We need the cover piece that closes the back of a servo motor's brake housing and carries the round encoder cap. Take the joint face as datum, rearward positive; seen from behind, x is right and y up.

The brake housing offers a spigot 122.3 mm across and 6 long, with its own O-ring, and M5 threads at (-58.5, -38) and every 90°. It is 128.6 mm across. Keep the corners at (±51.3, ±51.3) open for 13 mm screw heads and their key.

The cap's flat mouth, 70.6 mm across with a 3 mm wall, sits at 14.5. Four M3 screws on 57 mm at 45° hold it from inside, and the joint must be tight against splashes. On the left the cap carries a wire outlet 20 mm wide that reaches 40.5 from the axis and starts at 15. The encoder, 45.5 mm across, passes through the middle.

Expect knocks and about 100 °C. 4,000 a year.

This is a thin, hollow cover with many shapes on both sides, and 4,000 a year pays for a pressure die, so it is A380 with walls of about 3 mm. Joint face, bore, well, channel and holes are machined.

A bore of 122.4 mm takes the housing's spigot. The cap sits in a well 71 mm across and 4.5 deep, which centres it and shields the joint from knocks. A groove in the well's floor, 2 wide and 1.2 deep, holds a 1.5 mm O-ring under the cap's wall.

The wire outlet reaches further out than the well, so a channel 23 mm wide runs from the well to the left side. The middle is open to 50 mm for the encoder.

The outside has the four corner flutes and leans in by 1.1 degrees. The lobes that carry the M5 screws would be thick lumps, so they are cored out from the joint face.

The part in build123d (millimetres):

```python
"""Rear bracket."""

from functools import cache
from math import cos, radians, sin, tan
from build123d import *

FLANGE = 130
FLANGE_T = 12
EAR_EDGE_R = 1.2
X_PARTING = FLANGE_T - EAR_EDGE_R
X_SHIELD = 163
X_BRACKET = 215
X_BACK = 234
SHOULDER, FLUTE_R, SHOULDER_R = 44.2, 7.1, 3.5  # corner flutes at the flange: they clear M8 socket heads by 0.5
HOUSING_DRAFT = 0.5
SHIELD_DRAFT = 0.7
BRACKET_DRAFT = 1.1
HOUSING_INSET = (X_SHIELD - X_PARTING) * tan(radians(HOUSING_DRAFT))
SHIELD_L, BRACKET_L = X_BRACKET - X_SHIELD, X_BACK - X_BRACKET
BRACKET_INSET = HOUSING_INSET - SHIELD_L * tan(radians(SHIELD_DRAFT))
LOBE_A, LOBE_B = 58.5, 38
TIE_HOLES = [(-LOBE_A, LOBE_B), (LOBE_B, LOBE_A), (LOBE_A, -LOBE_B), (-LOBE_B, -LOBE_A)]
BRACKET_HOLES = [(x, -y) for x, y in TIE_HOLES]
STOCK, DIE_STOCK = 1.2, 0.5  # left for machining on the gravity castings, and on the pressure die castings
WASTE = STOCK + 1  # how far a cut reaches past the finished face
LEAD = 0.5  # lead-in chamfer
CLEAR = {2: 2.4, 3: 3.4, 4: 4.5, 5: 5.5, 8: 9}
SPIGOT_D = 122.4
SPIGOT_L = 6
GLAND_W = 2
GLAND_DEPTH = 1.2
WELL_D, WELL_DEPTH, WELL_EDGE, CHANNEL_W, CHANNEL_R = 71, 4.5, 0.7, 23, 1
BRACKET_WALL, BRACKET_HOLE_D = 3, 50
LOBE_CORES = [((-57.5, 37), 8), ((-59.3, 28.5), 5), ((-59.3, -29.5), 5)]  # place and diameter, at each side
CAP_PCD = 57
CAP_RING_ID = 65  # O-ring


def polar(r, angle):
    return r * cos(radians(angle)), r * sin(radians(angle))


def circle_of(pcd, count, start=0):
    return [polar(pcd / 2, start + k * 360 / count) for k in range(count)]


def level(z):
    return Plane.XY.offset(z)


def half_section(*points):
    """Half section of a round piece through (r, z); a third number rounds that corner."""
    with BuildSketch(Plane.XZ) as section:
        Polygon(*[p[:2] for p in points], align=None)
        for r, z, radius in (p for p in points if len(p) == 3):
            fillet(section.vertices().sort_by_distance((r, z, 0))[0], radius)
    return section.sketch


def ring_section(inner_d, outer_d, length, edge=0, start=0):
    """Half section of a plain ring; its edges are broken only if an edge size is given."""
    with BuildSketch(Plane.XZ) as section:
        with Locations((inner_d / 2, start)):
            Rectangle((outer_d - inner_d) / 2, length, align=Align.MIN)
        if edge:
            chamfer(section.vertices(), edge)
    return section.sketch


def frame_section(z, inset):
    """The motor's square section with its four flutes, drawn in by the draft."""
    across, lobe = FLANGE - 2 * inset, 2 * (SHOULDER - inset)
    with BuildSketch(level(z)) as section:
        Rectangle(across, lobe)
        Rectangle(lobe, across)
        by_radius = section.vertices().sort_by_distance((0, 0, 0))
        fillet(by_radius[4:], SHOULDER_R - inset)
        fillet(section.vertices().sort_by_distance((0, 0, 0))[:4], FLUTE_R + inset)
    return section.sketch


CAP_HOLES = circle_of(CAP_PCD, 4, 45)


def well_outline(z, grow):
    """The cap's well in the bracket, with the cable channel that runs out to the left side, at -X."""
    with BuildSketch(level(z)) as outline:
        Circle(WELL_D / 2 - DIE_STOCK + grow)
        Rectangle(FLANGE / 2 + 5, CHANNEL_W + 2 * (grow - DIE_STOCK), align=(Align.MAX, Align.CENTER))
        fillet(outline.vertices().filter_by(lambda v: -WELL_D < 1.5 * v.X < 0), 2)
    return outline.sketch


@cache
def bracket_casting():
    floor, mouth_r = BRACKET_L - WELL_DEPTH, SPIGOT_D / 2 - DIE_STOCK
    inside = BRACKET_L - BRACKET_WALL
    with BuildPart() as hollow:
        revolve(half_section((0, -DIE_STOCK), (mouth_r, -DIE_STOCK), (mouth_r - 0.7, inside), (0, inside)), Axis.Z)
        extrude(well_outline(inside, BRACKET_WALL + DIE_STOCK), -WELL_DEPTH, taper=4.5, mode=Mode.SUBTRACT)
        fillet(hollow.edges().group_by(Axis.Z)[-1], 1.5)
    with BuildPart() as casting:
        extrude(frame_section(-DIE_STOCK, BRACKET_INSET), BRACKET_L + DIE_STOCK, taper=BRACKET_DRAFT)
        fillet(casting.edges().group_by(Axis.Z)[-1], 0.8)
        add(hollow.part, mode=Mode.SUBTRACT)
        extrude(well_outline(BRACKET_L, 0.2), DIE_STOCK - WELL_DEPTH, taper=4.5, mode=Mode.SUBTRACT)
        with BuildSketch(level(floor - BRACKET_WALL)):
            Circle(BRACKET_HOLE_D / 2 - DIE_STOCK)
        extrude(amount=BRACKET_WALL + DIE_STOCK, taper=5, mode=Mode.SUBTRACT)
        # the lobes are cored out from the joint face
        with BuildSketch(level(-DIE_STOCK)):
            for spot, d in LOBE_CORES + [(BRACKET_HOLES[0], CLEAR[5] - DIE_STOCK)]:
                with PolarLocations(0, 4), Locations(spot):
                    Circle(d / 2)
        extrude(amount=inside + DIE_STOCK, taper=2.4, mode=Mode.SUBTRACT)
    return casting.part


BRACKET_BORE = [(SPIGOT_D / 2 + LEAD, 0), (SPIGOT_D / 2, 1.4), (SPIGOT_D / 2, SPIGOT_L + 1), (SPIGOT_D / 2 - 2, SPIGOT_L + 3)]


def well_wall(r):
    """A wall of well or channel from the floor up, with its bevelled rim."""
    return [(r, BRACKET_L - WELL_DEPTH), (r, BRACKET_L - WELL_EDGE), (r + WELL_EDGE, BRACKET_L)]


floor = BRACKET_L - WELL_DEPTH
with BuildPart() as bracket:
    add(bracket_casting())
    revolve(half_section((0, -WASTE), (FLANGE, -WASTE), (FLANGE, 0), *BRACKET_BORE, (0, SPIGOT_L + 3)), Axis.Z, mode=Mode.SUBTRACT)
    revolve(half_section((0, floor), *well_wall(WELL_D / 2), (0, BRACKET_L)), Axis.Z, mode=Mode.SUBTRACT)
    with BuildSketch(Plane.YZ) as channel:
        wall = well_wall(CHANNEL_W / 2)
        Polygon(*wall, *[(-y, z) for y, z in wall[::-1]], align=None)
        fillet(channel.vertices().group_by(Axis.Y)[0], CHANNEL_R)
    extrude(amount=-FLANGE, mode=Mode.SUBTRACT)
    revolve(ring_section(CAP_RING_ID, CAP_RING_ID + 2 * GLAND_W, GLAND_DEPTH, start=floor - GLAND_DEPTH), Axis.Z, mode=Mode.SUBTRACT)
    Hole(BRACKET_HOLE_D / 2)
    with Locations(BRACKET_HOLES):
        Hole(CLEAR[5] / 2)
    with Locations(CAP_HOLES):
        Hole(CLEAR[3] / 2)

result = bracket.part
```
